Ten of these are needed a year: a pair stands upright on a small robot's cross member and carries the pivots of a tipping gimbal, whose 120 mm rotor passes 3 mm inside each plate. Measured from the pivot, the plate takes a bearing housing with a 13.9 mm spigot, 4 mm long, and a 21 mm flange; it stands on a 4 mm thick member whose top is 68 mm below, with a notch 16.15 mm wide and 4 mm deep in its edge, and an angle bracket holds it by two M3 screws 14 mm apart, 56 mm below. One plate of each pair also carries a sensor bracket on M3 screws 28 mm apart, 25 mm below, and a knock on the gimbal can push the pivot sideways with 4 N.

Everything here lies in one plane, so the plate is laser-cut from 4 mm plywood, which fills the notch and matches the spigot's length.

The two pivots have to line up, and screws in clearance holes won't do that. A 16 mm tenon drops into the notch with 0.15 mm of play and places the plate. The screws only hold it. The tenon's lower corners are chamfered to lead it in.

The body is 40 mm wide. At the row of bracket screws, 4 N × 56 mm over 88 mm³ (33.2 mm of wood left, 4 mm thick) gives 2.5 MPa, which is low for plywood. At the top, a 21 mm round crown follows the housing's flange and surrounds a 14 mm hole for the spigot.

Both plates have the sensor bracket's holes, so one drawing and one spare serve either side. There is one more M3 hole, 15 mm across and 18 mm down.

CAD program (CadQuery, mm):

```python
"""Side plate. The origin is the pivot."""

import cadquery as cq

GIMBAL_Z = 105
PLY = 4
THICK_PLY = 6
M3_CLEAR = 3.4
LEAD_IN = 0.3
TUBE = 12
BEAM_Z = 21
BEAM_TOP = BEAM_Z + TUBE / 2
PLATE_W = 40
PLATE_ABOVE = 6
CROWN_D = 21
CROSS_Z = BEAM_TOP + THICK_PLY
CROSS_TOP = CROSS_Z + PLY
BRACKET_HOLE = 12
BRACKET_PITCH = 14
PLATE_TENON = 16
SENSOR_BOLTS, SPARE_HOLE = [(-14, -25), (14, -25)], (15, -18)  # from the pivot
SPIGOT_D = 14


def between(x, y):
    """A rectangle of ply from its two spans."""
    return (
        cq.Workplane("XY")
        .moveTo(sum(x) / 2, sum(y) / 2)
        .rect(x[1] - x[0], y[1] - y[0])
        .extrude(PLY)
    )


BRACKET_XS = [-BRACKET_PITCH / 2, BRACKET_PITCH / 2]
PLATE_SCREW_Z = CROSS_TOP + BRACKET_HOLE - GIMBAL_Z

tenon = (
    between((-PLATE_TENON / 2, PLATE_TENON / 2), (CROSS_Z - GIMBAL_Z, 0))
    .edges("|Z and <Y")
    .chamfer(2 * LEAD_IN)
)
crown = cq.Workplane("XY").circle(CROWN_D / 2).extrude(PLY)

plate = (
    between((-PLATE_W / 2, PLATE_W / 2), (CROSS_TOP - GIMBAL_Z, PLATE_ABOVE))
    .union(tenon)
    .union(crown)
    .pushPoints([(0, 0)])
    .circle(SPIGOT_D / 2)
    .cutThruAll()
    .pushPoints([*SENSOR_BOLTS, SPARE_HOLE, *[(x, PLATE_SCREW_Z) for x in BRACKET_XS]])
    .circle(M3_CLEAR / 2)
    .cutThruAll()
)

result = plate
```
